The toy robot's head sits on a polycarbonate ball, 10.2 mm across, and I need the part of the torso that holds it. Heights are from the part's base, on a deck of bricks.

Two rows of three studs, 4.85 mm across and 1.7 high, come up from below at X -8, 0 and 8, Y ±8. The deck's bricks leave a hole 24 mm square round the part, up to 6.4 high. The ball's centre is at 16.2, over the middle, with a 4.8 mm axle rising from it.

The head's underside is 1 mm below that centre and has an opening of 32 × 16 mm, which turns all round the neck. Facing forward, the head also tips 20 degrees or more. It weighs about 80 g with its centre 23 mm above the ball, so up to 0.009 N m must be held by friction. A child snaps it in and out.

I make a 3 × 3 plate with two upright jaws, moulded in ABS. Posts and ribs under the plate grip the six studs.

The head's opening is only 16 mm wide one way and has to turn, so the jaws are cut from a round post, 15.6 mm at its foot and tapering. They end 4 mm above the ball's centre. Their tips stand 9.5 mm apart, so the ball springs them 0.7 mm on its way in and is then held.

The seat is 10.11 mm across and squeezes the ball by 0.09 for friction; the holding torque is to be tested. The ball must not slip out to the front or back either, which takes lips on both sides, and one slide couldn't draw out of those. I divide the seat into four bands whose lips alternate. Two slides mesh there like fingers, and each forms the lips that face it. The foot of the jaws is cored from below.

The model, in build123d:

```python
"""Neck socket. A 3 x 3 plate with two jaws; the ball snaps in between their tips, and lips on alternate sides squeeze it."""

import math
from build123d import *

PITCH = 8
PLATE = 3.2
GAP = 0.1  # outlines lie this far inside the grid
WALL = 1.5
ROOF = 1.2
TUBE_D, TUBE_BORE, PEG_D, PEG_BORE, WEB = 6.5, 4.6, 3.2, 1.2, 1
SOCKET = PITCH - 2 * (GAP + WALL)  # 4.8 between the walls, which squeeze the stud
SOCKET_H = PLATE - ROOF
DRAFT = 0.5
TUBE_DRAFT = 0.7
NECK_Z = 165
BALL_D = 10.2
NECK_W, NECK_T, JAW_GAP, JAW_TOP = 15.4, 7.4, 9.5, 4
BALL_SQUEEZE, SEAT_LIP = 0.09, 2.4
SEAT_MOUTH = math.sqrt((BALL_D - BALL_SQUEEZE) ** 2 / 4 - SEAT_LIP**2)
SEAT_BANDS = [(-5.5, -3.4, 1), (-3.4, -1.4, -1), (-1.4, 0.4, 1), (0.4, JAW_TOP, -1)]  # from, to, and the side to which the seat opens
NECK_BASE = 148.8
UP = (Align.CENTER, Align.CENTER, Align.MIN)
FAR = 200


def cells(nx, ny, z=0, x=0, y=0):
    """Centres of a field of nx by ny studs."""
    return [(x + (i - (nx - 1) / 2) * PITCH, y + (j - (ny - 1) / 2) * PITCH, z) for i in range(nx) for j in range(ny)]


def span(n):
    return n * PITCH - 2 * GAP


def drafted(x0, x1, y0, y1, z0, z1, grow=False, draft=DRAFT):
    """A block of these sizes at z0 whose sides lean in by the draft, or out."""
    lean = (z1 - z0) * math.tan(math.radians(-draft if grow else draft))
    return Solid.make_wedge(x1 - x0, z1 - z0, y1 - y0, lean, lean, x1 - x0 - lean, y1 - y0 - lean, Plane((x0, y1, z0), (1, 0, 0), (0, -1, 0)))


def post(d, z0, z1, grow=False, draft=DRAFT):
    """A round post of diameter d at z0 that narrows by the draft toward z1, or widens."""
    height = abs(z1 - z0)
    return Solid.make_cone(d / 2, d / 2 + height * math.tan(math.radians(draft if grow else -draft)), height, Plane((0, 0, z0), z_dir=(0, 0, z1 - z0)))


def box(x0, x1, y0, y1, z0, z1):
    return Solid.make_box(x1 - x0, y1 - y0, z1 - z0, Plane((x0, y0, z0)))


def add_tubes(places, depth, mode=Mode.SUBTRACT):
    """Takes the clutch tubes out of an underside's hollow."""
    with Locations(*places):
        add(post(TUBE_D, 0, depth, grow=True, draft=TUBE_DRAFT) - post(TUBE_BORE, 0, depth, draft=TUBE_DRAFT), mode=mode)


def underside(nx, ny, depth, clutch=True):
    """The hollow under a brick: its walls and its tubes, or pegs if it is one stud wide, grip the studs."""
    x, y = span(nx) / 2 - WALL, span(ny) / 2 - WALL
    with BuildPart() as hollow:
        add(drafted(-x, x, -y, y, 0, depth))
        if clutch and min(nx, ny) > 1:
            add_tubes(cells(nx - 1, ny - 1), depth)
        elif clutch and max(nx, ny) > 1:
            with Locations(*[Location(place, (0, 0, 90 * (ny > nx))) for place in cells(max(nx - 1, 1), max(ny - 1, 1))]):
                add(post(PEG_D, 0, depth, grow=True), mode=Mode.SUBTRACT)
                if depth > 2 * PLATE:  # a web steadies each long peg
                    add(drafted(-WEB / 2, WEB / 2, -SOCKET, SOCKET, SOCKET_H, depth, grow=True), mode=Mode.SUBTRACT)
                else:  # a short one is cored, so that the face over it doesn't sink
                    add(post(PEG_BORE, 0, depth))
    return hollow.part


centre, gap, r = NECK_Z - NECK_BASE, JAW_GAP / 2, (BALL_D - BALL_SQUEEZE) / 2
with BuildPart() as seat:
    with BuildSketch():
        with BuildLine():
            Polyline((r, 0), (r + GAP, PITCH), (0, PITCH), (0, -PITCH), (SEAT_MOUTH + GAP, -PITCH), (SEAT_MOUTH, -SEAT_LIP))
            RadiusArc((SEAT_MOUTH, -SEAT_LIP), (r, 0), -r)
        make_face()
    revolve(axis=Axis.Y)
with BuildPart() as jaws:
    add(post(NECK_W + 0.2, PLATE, centre + JAW_TOP, draft=2 * DRAFT))
    add(drafted(-FAR, FAR, -NECK_T / 2 - 0.1, NECK_T / 2 + 0.1, PLATE, centre + JAW_TOP), mode=Mode.INTERSECT)
    for low, high, side in SEAT_BANDS:
        with Locations(Location((0, 0, centre), (0, 0, 90 - 90 * side))):
            add(seat.part & box(-PITCH, PITCH, -PITCH, PITCH, low, high), mode=Mode.SUBTRACT)
    add(drafted(-gap, gap, -PITCH, PITCH, centre, centre + BALL_D, grow=True), mode=Mode.SUBTRACT)
with BuildPart() as part:
    with BuildSketch():
        Rectangle(span(3), span(3))
    extrude(amount=PLATE, taper=DRAFT)
    add(underside(3, 3, SOCKET_H, clutch=False), mode=Mode.SUBTRACT)
    with GridLocations(PITCH, 2 * PITCH, 2, 2):
        add(post(PEG_D, 0, SOCKET_H, grow=True))
    with GridLocations(0, 2 * PITCH - SOCKET - ROOF, 1, 2):
        Box(span(3) - WALL, ROOF, SOCKET_H, align=UP)
    add(jaws.part)
    add(drafted(-gap - 1, gap + 1, WALL - NECK_T / 2, NECK_T / 2 - WALL, SOCKET_H, centre - BALL_D / 2 - WALL), mode=Mode.SUBTRACT)  # cored from below

result = part.part
```
